A thumb-operated slide locks the hinged cover of a fuse holder to its chassis and accepts a seal wire. It moves 8 mm to the right to lock.

Datum: x from the left end of its recess in the cover, y rearward from the recess's floor, z from mid-height.
- Recess: 48.5 mm long, 13.4 mm high.
- Slot through the floor: x 26 to 48.5, 15.5 mm deep, 9.6 mm high in front and 9.3 behind. A detent ridge at x 40.5, on the slot's upper edge at the rear, comes down to z 4.
- Cover's seal eye: 2 mm hole along z at x 10.5, y -2.8.
- Chassis wall: x 41 to 44, with a notch from y 25.1 to 31.5, open upward from z -3. It must be clear when unlocked.
- A guard behind begins at y 31.5.
- Someone may pull the locked cover with 150 N at its grip, 315 mm above the pivot; the slide is 250 mm above it.
- Pushed in from the front, then captive. 4,000 a year.

Pulling at the grip puts 150 x 315 / 250 = 190 N on the bolt. The bolt hangs on a leg of 5 x 4.4 mm, and the chassis wall pulls about 5 mm to one side of the leg's middle. Bending gives 190 x 5 / 18.3 = 52 MPa and tension 9 MPa, together about 60 against the 66 I allow. That calls for PA6 with 30% glass, in a flame-retardant grade.

The button is 40.5 mm long, so the recess itself limits the travel to 8 mm. Unlocked, the bolt stops about 2 mm short of the wall; locked, it passes right through. The seal hole then lines up with the cover's eye.

Two arms snap behind the slot and keep the slide captive. They are 1.6 mm thick and about 16 mm long, and bend under 0.6 mm, a strain of about 0.5%. The upper one also rides over the ridge, which holds the slide at either end. Three ribs give the thumb a grip.

It is injection moulded, parted at mid-height, with one slide between the arms.

CAD program (FreeCAD, mm):

```python
"""Lock slide. Slid to the right, its bolt enters the chassis wall, and its eye lines up with the cover's for a seal wire.

Drawn unlocked, in the fuse holder's coordinates: the brief's datum lies at x 68.5, y -50.5, z 328.
"""

import math

import FreeCAD as App
import Part
from FreeCAD import Vector

DRAFT = 0.6
PLAY = 0.2
BARB = 0.7
CHASSIS_HALF = 111.3
LOCK_X, LOCK_Z, LOCK_L, LOCK_H, LOCK_TRAVEL, LOCK_RIBS = 68.5, 328, 40.5, 13, 8, (94.5, 98.5, 102.5)
SEAL_X, SEAL_Y, SEAL_D, EYE_W = 79, -53.3, 2, 5
LOCK_SEAT, LOCK_COLLAR, LOCK_SLOT, LOCK_LEG, BOLT_Y = -50.5, -35, 9, 95.5, (-25, -20)
LOCK_ARM_W = 6.4
LOCK_ARM_X = LOCK_X + LOCK_L - (LOCK_TRAVEL + LOCK_ARM_W) / 2


def drafted(outline, h):
    """A solid that tapers from its outline at LOCK_Z to h above and below."""
    inset = h * math.tan(math.radians(DRAFT))
    wires = [outline(inset, LOCK_Z - h), outline(0, LOCK_Z), outline(inset, LOCK_Z + h)]
    return Part.makeLoft(wires, True, True)


def button_outline(d, z):
    """Button with its eye and thumb ribs, drawn in by d."""
    x0, x1 = LOCK_X + d, LOCK_X + LOCK_L - d
    front, back = LOCK_SEAT - 3 + d, LOCK_SEAT - d
    eye_x, eye_y = LOCK_X + EYE_W - d, SEAL_Y - EYE_W / 2 + PLAY + d  # the eye stands proud like the cover's
    points = [(x0, back), (x0, eye_y), (eye_x, eye_y), (eye_x, front)]
    for x in LOCK_RIBS:
        left, right, tip = x - 0.8 + d, x + 0.8 - d, LOCK_SEAT - 4 + d
        points += [(left, front), (left, tip), (right, tip), (right, front)]
    points += [(x1, front), (x1, back), (x0, back)]
    return Part.makePolygon([Vector(x, y, z) for x, y in points])


def leg_outline(d, z):
    """Leg and bolt with a 1 mm fillet between them, drawn in by d."""
    x0, x1, x2 = LOCK_LEG + d, LOCK_LEG + 5 - d, CHASSIS_HALF - 4 - d
    y0, y1, y2 = LOCK_SEAT - 1 + d, BOLT_Y[0] + d, BOLT_Y[1] - d
    cx, cy, r = LOCK_LEG + 6, BOLT_Y[0] - 1, 1 + d
    start, end = Vector(x1, cy, z), Vector(cx, y1, z)
    middle = Vector(cx - r * math.sqrt(0.5), cy + r * math.sqrt(0.5), z)
    straight = Part.makePolygon([
        end,
        Vector(x2, y1, z),
        Vector(x2, y2, z),
        Vector(x0, y2, z),
        Vector(x0, y0, z),
        Vector(x1, y0, z),
        start,
    ])
    return Part.Wire(straight.Edges + [Part.Arc(start, middle, end).toShape()])


# button, its eye and thumb ribs
button = drafted(button_outline, LOCK_H / 2)
hole = Part.makeCylinder(SEAL_D / 2, LOCK_H + 2, Vector(SEAL_X - LOCK_TRAVEL, SEAL_Y, LOCK_Z - LOCK_H / 2 - 1))
button = button.cut(hole)

# leg and bolt
leg = drafted(leg_outline, 2.2)

# snap arms, which catch behind the slot
edge, catch_y = LOCK_Z + LOCK_SLOT / 2, LOCK_COLLAR + PLAY
corners = [
    (LOCK_SEAT - 1, edge),
    (catch_y, edge),
    (catch_y, edge + BARB),
    (catch_y + 0.6, edge + BARB),
    (catch_y + 3, edge - 0.5),
    (catch_y + 3, edge - 1.4),
    (LOCK_SEAT - 1, edge - 1.6),
    (LOCK_SEAT - 1, edge),
]
profile = Part.Face(Part.makePolygon([Vector(LOCK_ARM_X, y, z) for y, z in corners]))
arm = profile.extrude(Vector(LOCK_ARM_W, 0, 0))
other_arm = arm.mirror(Vector(0, 0, LOCK_Z), Vector(0, 0, 1))

result = button.multiFuse([leg, arm, other_arm]).removeSplitter()
Part.show(result)
```
